- Tray of a toy quadcopter's removable battery pack (18 g). It latches the pack to the belly; a child frees it with finger and thumb.
- Datum: belly z 0, aircraft centre, Y to the nose; mm.
- Welded ABS lid: underside z -1.1.
- Cell 20 x 30 x 9, with a 15 x 2 x 4 protection board behind it; room for 2 of foam above.
- Plug: flange 11.4 x 4.8, y -13 to -8.2, underside z -1.9.
- The pack slides 3.2 forward into place. Belly catches: square ends at y 1.5, inner faces x ±12.0, top z 2.3; free ahead to y 6.1 and x ±12.8.
- Camera module, hung below: necks 0.9 thick at x ±9.9; feet 0.9 thick, 6 long, reaching 1.5 inward. Their front ends enter at y -12 and 13.6 and slide 6.5 forward.
- Stay above z -19.
- A 1 m drop loads the pack with 35 N.
- 100,000 a year.

The latch has to flex for years and the lid is welded on, so the tray is moulded in ABS, the lid's own material, with 0.95 mm walls.

Each side wall has a tongue 10 mm wide, freed by two slits that open upward so that the mould still draws straight. Its barb springs out 0.7 mm ahead of the catch. Over 12.4 mm of length that is 1.5 x 0.95 x 0.7/12.4² = 0.65% strain and about 2 N. The barb's end is square, so a knock cannot push it off the catch; only pinching frees it.

Ribs bed the cell 2 mm above the floor. The camera feet enter four pockets, the rear two open aft, and slide into that space, through an opening 1.05 mm high, while the necks run in 1.2 mm slots. A bulkhead, boxed to the rear wall by two gussets, stops the cell and carries the plug. The inside corners are sharp, which the drop test must clear.

CAD program (build123d, mm):

```python
"""Battery hatch."""

import math
from functools import cache
from build123d import *

DRAFT = 1.0
FINE_DRAFT = 0.6
SHUT_OFF_DRAFT = 3.0
DIMPLE_D, DIMPLE_DEPTH = 1.3, 0.15
HATCH_W, HATCH_REAR, HATCH_FRONT, HATCH_EDGE_R = 24.9, -15.6, 22.2, 0.6
HATCH_DEPTH = 15.1
HATCH_WALL = 0.95
KEYHOLE_IN, KEYHOLE_OUT, KEYHOLE_L, KEYHOLE_SLOT_W, KEYHOLE_SLIT, KEYHOLE_YS = 7.5, 10.5, 7.3, 1.2, 0.7, (-12.3, 13.3)
KEYHOLE_DEPTH = 2.0  # lets a foot 0.9 thick pass over the floor
BREATHER_W, BREATHER_L, BREATHER_Y, HATCH_DIMPLE_Y = 4.8, 1.0, -14.0, 19.8
NAIL_RECESS_W, NAIL_RECESS_L, NAIL_RECESS_DEPTH = 7.1, 2.0, 0.25
TONGUE_Y = 3.7
TONGUE_W = 10.0
TONGUE_ROOT = -11.5
TONGUE_SLIT = 1.0
TONGUE_RELIEF = 0.3
BARB_L = 4.0
BARB_TOP = 2.8
BARB_RAMP = (0.4, 0.8)
LID_T = 1.1
CELL_W = 20.0
CELL_L = 30.0
CELL_PLAY = 0.4
PROTECTOR_L = 2.0
CELL_RIB_X, GUSSET_X = 3.0, 6.3
CELL_GUIDE_YS, CELL_GUIDE_TOP, CELL_GUIDE_RAMP = (-3.8, 11.3), -3.0, 1.5
PLUG_FLANGE_T = 0.8
CELL_FRONT = HATCH_FRONT - HATCH_WALL - CELL_PLAY
CELL_Z = -HATCH_DEPTH + KEYHOLE_DEPTH + HATCH_WALL
BULKHEAD_Y = CELL_FRONT - CELL_L - PROTECTOR_L - CELL_PLAY
PLUG_Z = -LID_T - PLUG_FLANGE_T
TONGUES = [Pos(0, TONGUE_Y) * Rot(0, 0, turn) for turn in (0, 180)]
BARB_X = HATCH_W / 2 + (HATCH_DEPTH - LID_T) * math.tan(math.radians(DRAFT))


def lean(height, angle=DRAFT):
    return abs(height) * math.tan(math.radians(angle))


def turned(*profile):
    """A solid of revolution about Z through the points (radius, z)."""
    with BuildPart() as body:
        with BuildSketch(Plane.XZ):
            Polygon(*profile, align=None)
        revolve()
    return body.part


def post(d, root, tip, draft=DRAFT):
    """A drafted boss or core pin from z = root to z = tip, d across at its tip."""
    return turned((0, root), (d / 2 + lean(tip - root, draft), root), (d / 2, tip), (0, tip))


def pad(width, length, root, tip, draft=DRAFT):
    """A drafted rib or pocket from z = root to z = tip, width x length at its tip."""
    with BuildPart() as body:
        with BuildSketch():
            Rectangle(*(size + 2 * lean(tip - root, draft) for size in (width, length)))
        extrude(amount=abs(tip - root), taper=draft)
    return Pos(0, 0, root) * Rot(0 if tip > root else 180, 0, 0) * body.part


def wedge(*levels):
    """A rib or pocket through rectangles, each given as (z, x0, x1, y0, y1)."""
    with BuildPart() as body:
        for z, x0, x1, y0, y1 in levels:
            with BuildSketch(Plane.XY.offset(z)), Locations(((x0 + x1) / 2, (y0 + y1) / 2)):
                Rectangle(abs(x1 - x0), abs(y1 - y0))
        loft(ruled=True)
    return body.part


def level(shape, z):
    return shape.edges().filter_by(lambda e: abs(e.bounding_box().min.Z - z) + abs(e.bounding_box().max.Z - z) < 1e-3)


def hatch_body(inset, top=-LID_T):
    """The hatch's skin, or the same shape further in by the inset."""
    bottom = -HATCH_DEPTH + inset
    with BuildPart() as body:
        with Locations((0, (HATCH_FRONT + HATCH_REAR) / 2)):
            add(pad(HATCH_W - 2 * inset, HATCH_FRONT - HATCH_REAR - 2 * inset, top, bottom))
        if not inset:
            fillet(body.edges() - level(body, top), HATCH_EDGE_R)
    return body.part


def tongue_slits():
    """They free a tongue in each side wall, and keep its top off the lid on both sides of the barb"""
    inner, near, far, more = BARB_X - 2 * HATCH_WALL, TONGUE_W / 2, TONGUE_W / 2 + TONGUE_SLIT, lean(TONGUE_ROOT + LID_T, SHUT_OFF_DRAFT)
    with BuildPart() as slits:
        with Locations(*TONGUES):
            for way in (-1, 1):
                add(wedge((TONGUE_ROOT, inner, BARB_X, way * near, way * far), (-LID_T, inner, BARB_X + 0.6, way * (near - more), way * (far + more))))
                add(wedge((-LID_T - TONGUE_RELIEF, inner, BARB_X + 0.1, way * BARB_L / 2, way * far), (-LID_T, inner, BARB_X + 0.2, way * BARB_L / 2, way * far)))
    return slits.part


def breather():
    with BuildPart() as slot:
        with Locations((0, BREATHER_Y)):
            add(pad(BREATHER_W, BREATHER_L, -HATCH_DEPTH, -HATCH_DEPTH + HATCH_WALL))
    return slot.part


def keyholes():
    """Four keyholes for a clip-on accessory: its foot goes into the pocket, and slides through the cross slit over the floor beside the narrow slot."""
    less = 2 * lean(KEYHOLE_DEPTH, SHUT_OFF_DRAFT)
    with BuildPart() as holes:
        for width, start, end in ((KEYHOLE_OUT - KEYHOLE_IN, -KEYHOLE_L, KEYHOLE_SLIT), (KEYHOLE_SLOT_W, 0, KEYHOLE_L)):
            with Locations(*[(side * (KEYHOLE_OUT - width / 2), y + (start + end) / 2) for side in (-1, 1) for y in KEYHOLE_YS]):
                add(pad(width - less, end - start - less, -HATCH_DEPTH, KEYHOLE_DEPTH - HATCH_DEPTH, SHUT_OFF_DRAFT))
    return holes.part


@cache
def make_battery_hatch():
    floor, inside = -HATCH_DEPTH + HATCH_WALL, HATCH_W / 2 - HATCH_WALL
    rear, front, rib, sides = HATCH_REAR + HATCH_WALL / 2, HATCH_FRONT - HATCH_WALL / 2, HATCH_WALL - 0.05, (-1, 1)
    with BuildPart() as hatch:
        add(hatch_body(0))
        add(hatch_body(HATCH_WALL), mode=Mode.SUBTRACT)
        # Backs of the keyholes' pockets
        for y in KEYHOLE_YS:
            end = max(y - KEYHOLE_L - HATCH_WALL, rear)
            with Locations(*[(side * (KEYHOLE_IN - HATCH_WALL + inside + 0.3) / 2, (end + y) / 2) for side in sides]):
                add(pad(inside + 0.3 - KEYHOLE_IN + HATCH_WALL, y - end, floor, CELL_Z))
        # Ribs that bed the cell, and ramped ones that centre it
        with Locations(*[(side * CELL_RIB_X, (BULKHEAD_Y - rib / 2 + front) / 2) for side in sides]):
            add(pad(rib, front - BULKHEAD_Y + rib / 2, floor, CELL_Z))
        for side in sides:
            steps = ((floor, CELL_W / 2 + CELL_PLAY), (CELL_GUIDE_TOP - CELL_GUIDE_RAMP, CELL_W / 2 + CELL_PLAY + 0.1), (CELL_GUIDE_TOP, inside - 0.2))
            with Locations(*[(0, y) for y in CELL_GUIDE_YS]):
                add(wedge(*[(z, side * x, side * (inside + rib / 2), -(half := rib / 2 + lean(CELL_GUIDE_TOP - z, FINE_DRAFT)), half) for z, x in steps]))
        # Bulkhead behind the cell, boxed to the rear wall by two gussets; the plug sits on it between them
        stop = BULKHEAD_Y - lean(PLUG_Z - floor, FINE_DRAFT)
        with Locations((0, stop - rib / 2)):
            add(pad(2 * GUSSET_X, rib, floor, PLUG_Z, FINE_DRAFT))
        with Locations(*[(side * GUSSET_X, (stop + rear) / 2 - 0.1) for side in sides]):
            add(pad(rib, stop - rear - 0.2, floor, -LID_T - TONGUE_RELIEF, FINE_DRAFT))
        add(keyholes(), mode=Mode.SUBTRACT)
        add(breather(), mode=Mode.SUBTRACT)
        # Two tongues, each with a square-ended barb that rises through the frame's floor; both are pinched to slide the battery off
        add(tongue_slits(), mode=Mode.SUBTRACT)
        ramp, rise = BARB_RAMP
        with Locations(*TONGUES):
            add(wedge(*[(z, inside + lean(floor + LID_T) + (less := lean(z + LID_T, FINE_DRAFT)), BARB_X - less - cut, less - BARB_L / 2, BARB_L / 2 - less)
                        for z, cut in ((-LID_T, 0), (BARB_TOP - rise, 0), (BARB_TOP, ramp))]))
        with Locations((0, HATCH_REAR)):
            add(pad(NAIL_RECESS_W, 2 * NAIL_RECESS_L, -HATCH_DEPTH, -HATCH_DEPTH + NAIL_RECESS_DEPTH, 10), mode=Mode.SUBTRACT)
        with Locations((0, HATCH_DIMPLE_Y)):
            add(post(DIMPLE_D, -HATCH_DEPTH, -HATCH_DEPTH + DIMPLE_DEPTH, 45), mode=Mode.SUBTRACT)
    return hatch.part


result = make_battery_hatch()
```
